A rover's controls and antennas need a weatherproof carrier on its tail wall. Zero is the wall's face at its middle cable bush; x points out, y to the rover's right, z up. M4 nuts lie at y = ±70, z = ±12. Bushes 27.4 mm across sit at y = 0 and ±45, and a 3 mm foam seal is to be squeezed to 2 mm. A sloping skirt begins at z = -30.

- On top: a stop button (16.2 mm keyed hole, 20 mm nut, 34 mm deep, panel 3.5 mm at most) at x = 23, y = 22.5, and three SMA antenna sockets for a 5 mm panel at x = 30, y = 84, -54 and -84.
- Facing back, at z = 0: switch (20 mm hole, 1.5 mm panel), payload socket (16.2) and charge socket (12.2) at y = 45, 0 and -45.
- In each side: an M8 socket (10.2) at x = 19, z = 0.

A hand may strike the button with 100 N. Forty a year, in sand and dew.

So many openings on four faces, in walls of three thicknesses, suit a shell sintered in PA12. It is 220 mm wide, 46 high and 45 deep, with 2.5 mm walls, open toward the rover.

Four posts stand on the wall while the rim stops 2 mm short of it. The posts take the screws' force and the foam is always squeezed equally.

The button sits between switch and payload socket, where its body has room to hang down. A rib under the roof, 6 mm wide and 6.5 deep, joins the upper posts and takes about 56 of the 100 N; the back face takes the rest. Over its 127 mm span that bends rib and roof with 1.6 N m, about 19 MPa on 81 mm³, under half of what PA12 bears. The rib ends at x = 10, clear of the button's nut.

The roof thickens to 5 mm round the antenna sockets, whose holes have a flat against turning. Behind the switch the wall thins to 1.5 mm so that its catches engage.

CAD program (build123d, mm):

```python
"""Tail mount. Drawn as if on the nose: it is turned half round, so that its y is the rover's -y. Heights are from the floor: the middle cable bush, the brief's z = 0, lies at z = 198."""

from build123d import *

PRINT_WALL = 2.5
LAP = 2
CLEAR = {2.5: 2.9, 3: 3.4, 4: 4.5, 5: 5.5}  # clearance holes
BODY_X = 217
END_SCREWS = [(y, z) for y in (-70, 70) for z in (186, 210)]
PANEL_Z, PANEL_PITCH = 198, 45  # the row of controls and cable bushes at the tail
WASHER_WELL = 9.8
END_Y, END_SPAN, END_R, END_POST = 110, (175, 221), 3.5, 13
TAIL_DEEP = 45
POST_FLOOR = 4
AERIAL_X, AERIAL_Y, GNSS_Y = 247, 84, 54
AERIAL_PAD = 28
AERIAL_WALL = 5
SMA_HOLE = 6.5
SMA_FLAT = 2.7
JACK_X = 236
JACK_HOLE = 10.2
STOP_X, STOP_Y, STOP_HOLE, STOP_NOTCH = 240, -PANEL_PITCH / 2, 16.2, (9.8, 1.7)  # on the roof, in an IEC 60947-5-1 hole with its key notch
ROOF_RIB_W, ROOF_RIB_H = 6, 6.5  # under the tail mount's roof, clear of the gasket and above the bushes
SWITCH_HOLE = 20
SWITCH_WALL = 1.5
CHARGE_HOLE, PAYLOAD_HOLE = 12.2, 16.2
UP = (Align.CENTER, Align.CENTER, Align.MIN)
DOWN = (Align.CENTER, Align.CENTER, Align.MAX)


def across(points):
    """A half outline at y > 0, continued back along y < 0."""
    return [*points, *[(x, -y) for x, y in reversed(points)]]


def outline(points, radius=0):
    """A closed outline with rounded corners."""
    with BuildSketch() as sketch:
        with BuildLine():
            Polyline(*points, close=True)
        make_face()
        if radius:
            fillet(sketch.vertices(), radius)
    return sketch.sketch


def end_housing(plan):
    """A shell on the body's end wall, which is x = 0, where its posts stand while its rim presses the gasket; heights as on the rover."""
    deep = max(x for x, y in plan)
    with BuildPart() as housing:
        with BuildSketch(Plane.XY.offset(END_SPAN[0])) as shape:
            add(outline(across(plan)))
            fillet(shape.vertices().filter_by_position(Axis.X, 1, deep), 8)
        extrude(amount=END_SPAN[1] - END_SPAN[0], dir=(0, 0, 1))
        fillet([e for k in (0, -1) for e in housing.edges().group_by(Axis.Z)[k] if e.center().X > 1], END_R)
        offset(amount=-PRINT_WALL, openings=housing.faces().sort_by(Axis.X)[0])
        split(bisect_by=Plane.YZ.offset(LAP), keep=Keep.TOP)
        with BuildSketch(Plane.YZ):
            with Locations(*END_SCREWS):
                Circle(END_POST / 2)
        extrude(amount=deep - 1)
        with Locations(Plane.YZ.offset(deep)), Locations(*END_SCREWS):
            CounterBoreHole(CLEAR[4] / 2, WASHER_WELL / 2, deep - POST_FLOOR)
    return housing.part


AERIALS = (-AERIAL_Y, AERIAL_Y, GNSS_Y)

roofs = [Plane.XY.offset(END_SPAN[1]).shift_origin((AERIAL_X - BODY_X, -y, END_SPAN[1])) for y in AERIALS]
with BuildPart() as mount:
    add(end_housing([(0, END_Y), (TAIL_DEEP, END_Y)]))
    with BuildSketch(Plane.YZ.offset(POST_FLOOR)):  # a rib from post to post carries the roof when the stop button is struck
        with Locations((0, END_SPAN[1] - PRINT_WALL)):
            Rectangle(2 * max(y for y, z in END_SCREWS), ROOF_RIB_H, align=(Align.CENTER, Align.MAX))
        with Locations(*END_SCREWS):
            Circle(WASHER_WELL / 2, mode=Mode.SUBTRACT)
    extrude(amount=ROOF_RIB_W)
    with Locations(*roofs), Locations((0, 0, -AERIAL_WALL)):
        Cylinder(AERIAL_PAD / 2, AERIAL_WALL - 2, align=UP)
    with BuildSketch(*roofs):  # a flat keeps each socket from turning
        Circle(SMA_HOLE / 2)
        with Locations((-SMA_FLAT - 0.1, 0)):
            Rectangle(SMA_HOLE, SMA_HOLE, align=(Align.MAX, Align.CENTER), mode=Mode.SUBTRACT)
    extrude(amount=-AERIAL_WALL, mode=Mode.SUBTRACT)
    with BuildSketch(Plane.XY.offset(END_SPAN[1])):  # the stop button's hole
        with Locations((STOP_X - BODY_X, -STOP_Y)):
            Circle(STOP_HOLE / 2)
            Rectangle(*STOP_NOTCH, align=(Align.MAX, Align.CENTER))
    extrude(amount=-PRINT_WALL, mode=Mode.SUBTRACT)
    for y, d in ((PANEL_PITCH, SWITCH_HOLE), (0, PAYLOAD_HOLE), (-PANEL_PITCH, CHARGE_HOLE)):
        with Locations(Plane.YZ.offset(TAIL_DEEP)), Locations((y, PANEL_Z)):
            Cylinder(d / 2, 2 * PRINT_WALL, mode=Mode.SUBTRACT)
    with Locations(Plane.YZ.offset(TAIL_DEEP - SWITCH_WALL)), Locations((PANEL_PITCH, PANEL_Z)):  # thinner where the switch's wings catch
        Cylinder(SWITCH_HOLE / 2 + 3, PRINT_WALL, align=DOWN, mode=Mode.SUBTRACT)
    with Locations(Plane.XZ.offset(END_Y), Plane.XZ.offset(-END_Y)), Locations((JACK_X - BODY_X, PANEL_Z)):
        Cylinder(JACK_HOLE / 2, 2 * PRINT_WALL, mode=Mode.SUBTRACT)

result = mount.part
```
